- Front half of a duplex LC coupler; it receives and latches the patch cord's plugs (IEC 61754-20, pitch 6.25 mm).
- Datum: optical plane, z toward the cord, x across the pair of fibres; the fibres lie at x = 1.4.
- Rear half, of glass-filled PBT, joined for good at z = 0: outline 9.5 × 14.9 with 0.9 corner bevels; a weld ridge 0.5 wide and 0.35 high all round, 0.2 in from the edge; pins 1.15 thick and 0.8 high at x = −3.1, 5.3 either side of centre.
- Sleeve carrier between the halves: its plate fills 4.7 × 11.8 × 0.8 on this side, centred on the fibres; 2.9 mm tubes reach z = 4.05.
- Steel clip, 0.2 thick, slid on from +x: cheeks 6 × 8.6, centred at z = 6.5, 12.5 apart inside; strap 4 wide, inner face at x = 4.5.
- Panel: opening 13.3 × 9.7, stopping at z = 1.5. A bezel of 12.65 × 9.5 surrounds z = 11.7 to 13.5.
- Cord pull 40 N; the clip then pushes each side with up to 20 N.
- 100,000 a year.

Since the joint is permanent and the other half is glass-filled PBT, this one is PBT-GF30 too, so that they weld. It is injection moulded.

Each square bay is 4.65 mm at a waist and opens to 4.75 at both ends, so pins can core it from both sides. Four slots end at z = 10, where the plugs' ears catch. With 0.9 mm of face for an ear 1 mm high, 10 N gives 11 MPa.

The collar is 1.5 mm thick and stops on the panel. The pocket for the sleeve carrier is 0.85 mm deep, 0.05 more than its plate, so the weld closes on the collar.

The cheeks' seats are 8.8 mm along the fibres. They run on 0.7 mm toward the strap, so that the cheeks drop in before it lands. The 0.7 mm of wall in front of each seat takes the clip's 20 N at about 5 MPa in shear. Beyond it the body steps down to 12.5 mm for the bezel.

CAD program (CadQuery, mm):

```python
"""Front housing."""

from math import radians, tan
import cadquery as cq

DRAFT, PLAY, SNUG = 0.5, 0.1, 0.05
SLOPE = tan(radians(DRAFT))
BODY_L = 9.5
HALF_D = 14.6
BODY_R = 0.25
FRONT_W, SNOUT_Z = 13.1, 11.6  # the front half slides in the panel's opening with 0.1 a side, and steps down to the clip's span where it enters the bezel
SEAT_RUN = 0.7  # the cheeks' seats run on toward the strap, so that the cheeks drop in before the strap lands
COLLAR_W, COLLAR_T, COLLAR_BEVEL = 14.9, 1.5, 0.9
PITCH, AXIS_X = 6.25, 1.4
BAY, WAIST_Z, WAIST_L = 4.65, 7.7, 2.4  # drafted both ways from a parallel waist, to 4.75 at mouth and floor
RAIL_GAP, CHANNEL_W = 3.6, 2.75
RAIL_X, SHOULDER_X, CHANNEL_X = -1.8, -2.9, -3.9
LATCH_FACE, EAR_L, EAR_W, EAR_PITCH = 10, 3, 1, 3.55
SCALLOP_R, FLUTE_W, RAMP_Z, RAMP_H, RAMP_L, RAMP_ANGLE = 2.6, 0.8, 12.2, 0.35, 1.8, 12
DIMPLE_L, DIMPLE_W, DIMPLE_H, DIMPLE_Z = 2, 0.9, 0.3, 5
PIN_D, PIN_H, PIN_X, PIN_Y = 1.2, 0.8, -3.1, 5.3  # pins locate the weld
WEB_L, WEB_W, WEB_T = 4.7, 11.8, 0.8
CLIP_R = 1.2
CLIP_SPAN = 12.5
CLIP_X = 4.5
CHEEK_L = 6
CHEEK_D = 8.6
CHEEK_Z = 6.5
STRAP_W = 4
BAYS = [(AXIS_X, s * PITCH / 2) for s in (1, -1)]
POCKET_D = WEB_T + SNUG
BAY_RUN = HALF_D - WAIST_Z - WAIST_L / 2
BAY_END = BAY + 2 * BAY_RUN * SLOPE


def level(z):
    return cq.Workplane("XY", origin=(0, 0, z))


def ear_slots():
    """Four slots whose end faces hold the plugs' latches, and the dimple between the bays."""
    ears = [(s * PITCH / 2 + t * EAR_PITCH / 2, LATCH_FACE - EAR_L / 2) for s in (1, -1) for t in (1, -1)]
    slots = (
        cq.Workplane("YZ", origin=(SHOULDER_X + PLAY, 0, 0))
        .pushPoints(ears)
        .rect(EAR_W, EAR_L)
        .extrude(-BODY_L / 2)
    )
    dimple = (
        cq.Workplane("YZ", origin=(DIMPLE_H - BODY_L / 2, 0, 0))
        .center(0, DIMPLE_Z)
        .rect(DIMPLE_W, DIMPLE_L)
        .extrude(-BODY_L / 2)
    )
    return slots.union(dimple)


def key_outline(inset=0):
    rail, bay, channel = (gap / 2 - inset for gap in (RAIL_GAP, BAY_END, CHANNEL_W))
    side = [
        (AXIS_X - inset, rail),
        (RAIL_X - inset, rail),
        (RAIL_X - inset, bay),
        (SHOULDER_X + inset, bay),
        (SHOULDER_X + inset, channel),
        (CHANNEL_X + inset, channel),
    ]
    return side + [(x, -y) for x, y in reversed(side)]


def housing_half(width):
    collar = level(0).rect(BODY_L, COLLAR_W).extrude(COLLAR_T).edges("|Z").chamfer(COLLAR_BEVEL)
    # body
    outline = cq.Sketch().rect(BODY_L, width).vertices().fillet(BODY_R)
    body = level(COLLAR_T).placeSketch(outline).extrude(HALF_D - COLLAR_T, taper=DRAFT)
    half = collar.union(body)
    # square bays
    half = half.cut(level(0).pushPoints(BAYS).rect(BAY, BAY).extrude(HALF_D))
    for way in (1, -1):
        half = half.cut(
            level(WAIST_Z + way * (WAIST_L / 2 + BAY_RUN))
            .pushPoints(BAYS)
            .rect(BAY_END, BAY_END)
            .extrude(-way * BAY_RUN, taper=DRAFT)
        )
    # key: between the rails, under the shoulders, latch channel
    key = (
        level(COLLAR_T)
        .polyline(key_outline((HALF_D - COLLAR_T) * SLOPE))
        .close()
        .workplane(offset=HALF_D - COLLAR_T)
        .polyline(key_outline())
        .close()
        .loft(ruled=True)
    )
    for s in (1, -1):
        half = half.cut(key.translate((0, s * PITCH / 2, 0)))
    # room to press the plugs' levers, and the divider's flute
    for radius, across in ((SCALLOP_R, COLLAR_W), (SCALLOP_R + PLAY, FLUTE_W)):
        half = half.cut(
            cq.Workplane("XZ").center(CHANNEL_X, HALF_D).circle(radius).extrude(across / 2, both=True)
        )
    # ramp that presses the lever down
    half = half.cut(
        level(RAMP_Z)
        .pushPoints([(CHANNEL_X - RAMP_H + RAMP_L / 2, s * PITCH / 2) for s in (1, -1)])
        .rect(RAMP_L, CHANNEL_W - PLAY)
        .extrude(-RAMP_L, taper=RAMP_ANGLE)
    )
    half = half.cut(ear_slots())
    # pocket for the sleeve holder
    return half.cut(level(0).center(AXIS_X, 0).rect(WEB_L + PLAY, WEB_W + PLAY).extrude(POCKET_D))


housing = housing_half(FRONT_W)
housing = housing.cut(
    level(0).pushPoints([(PIN_X, PIN_Y), (PIN_X, -PIN_Y)]).circle(PIN_D / 2).extrude(PIN_H + 2 * PLAY)
)
# drafted snout
snout = (
    cq.Workplane("YZ")
    .polyline([
        (CLIP_SPAN / 2, SNOUT_Z),
        (FRONT_W, SNOUT_Z),
        (FRONT_W, HALF_D),
        (CLIP_SPAN / 2 - (HALF_D - SNOUT_Z) * SLOPE, HALF_D),
    ])
    .close()
    .extrude(BODY_L, both=True)
)
housing = housing.cut(snout).cut(snout.mirror("XZ"))
# seats for the clip's cheeks and strap
for s in (1, -1):
    housing = housing.cut(
        cq.Workplane("XZ", origin=(0, -s * CLIP_SPAN / 2, 0))
        .center(SEAT_RUN / 2, CHEEK_Z)
        .rect(CHEEK_L + SEAT_RUN + 2 * PLAY, CHEEK_D + 2 * PLAY)
        .extrude(s)
    )
clip = (
    level(CHEEK_Z)
    .rect(2 * CLIP_X, CLIP_SPAN)
    .extrude(STRAP_W / 2 + PLAY, both=True)
    .edges("|Z")
    .fillet(CLIP_R)
)
strap = (
    level(CHEEK_Z)
    .center(BODY_L / 2, 0)
    .rect(BODY_L, COLLAR_W)
    .extrude(STRAP_W / 2 + PLAY, both=True)
    .cut(clip)
)
housing = housing.cut(strap)

result = housing
```
